Behind the front bumper of a floor robot sit three infrared obstacle sensors, at -22°, 0° and 22° from straight ahead, and two 38 kHz receivers. They look out through an opening that needs a window. The owner should not see the sensors.

Measure from the robot's vertical axis and from the floor. The opening is 150 mm wide, from 54 to 69 mm high, with 4 mm corners. At mid height the bumper wall runs from radius 152.4 to 154.6 mm; both faces lean 0.55°, so that the wall thins upward. Inside, 4 mm round the opening is free for fixing.

The bumper moves 4 mm aft in a knock, and a fixed baffle between the receivers stands out to radius 145.5 mm. The robot, up to 2.8 kg loaded, meets furniture at 0.3 m/s. We build 50,000 a year.

A knock carries 0.5 × 2.8 × 0.3² = 0.13 J and may land on the window itself, so it is polycarbonate, in a dark grade that passes infrared. It is injection moulded and drawn toward the nose.

The pane follows the bumper's curve and lean and ends flush with its outer face, so nothing catches on furniture. It has 0.15 mm of play round its edge. Behind it a 1.2 mm sheet reaches 2.5 mm past the opening on every side. This flange takes the adhesive film. A knock on the pane pulls at that film, since nothing backs the window from behind.

Together, pane and sheet are 3.3 to 3.5 mm thick. The inner face lies at about radius 151.2 mm. When the bumper is fully in, that becomes 147.2 mm straight ahead, which leaves 1.7 mm to the baffle.

The model, in CadQuery:

```python
"""Bumper window."""

from math import radians, tan
import cadquery as cq

DRAFT = 0.55
BUMPER_R = 155
STRIP_TOP = 19.7
BUMPER_WALL = 3
VISOR_W, VISOR_Z = 150, (54, 69)
LEAN = tan(radians(DRAFT))


def turned(*profile):
    """The solid that an (r, z) outline sweeps about z."""
    return cq.Workplane("XZ").polyline(profile).close().revolve(360, (0, 0, 0), (0, 1, 0))


def bumper_inside(z):
    return BUMPER_R - BUMPER_WALL + (z - STRIP_TOP) * LEAN


def bumper_outside(z):
    return BUMPER_R - (z - STRIP_TOP) * LEAN


def visor_opening(gap):
    return (
        cq.Workplane("XZ", origin=(0, -110, sum(VISOR_Z) / 2))
        .rect(VISOR_W + 2 * gap, VISOR_Z[1] - VISOR_Z[0] + 2 * gap)
        .extrude(50)
        .edges("|Y")
        .fillet(4 + gap)
    )


z0, z1 = VISOR_Z[0] - 3, VISOR_Z[1] + 3
ring = lambda inner, outer: turned((inner(z0), z0), (outer(z0), z0), (outer(z1), z1), (inner(z1), z1))

flange = ring(lambda z: bumper_inside(z) - 1.2, bumper_inside).intersect(visor_opening(2.5))
pane = ring(lambda z: bumper_inside(z) - 0.6, bumper_outside).intersect(visor_opening(-0.15))

result = flange.union(pane)
```
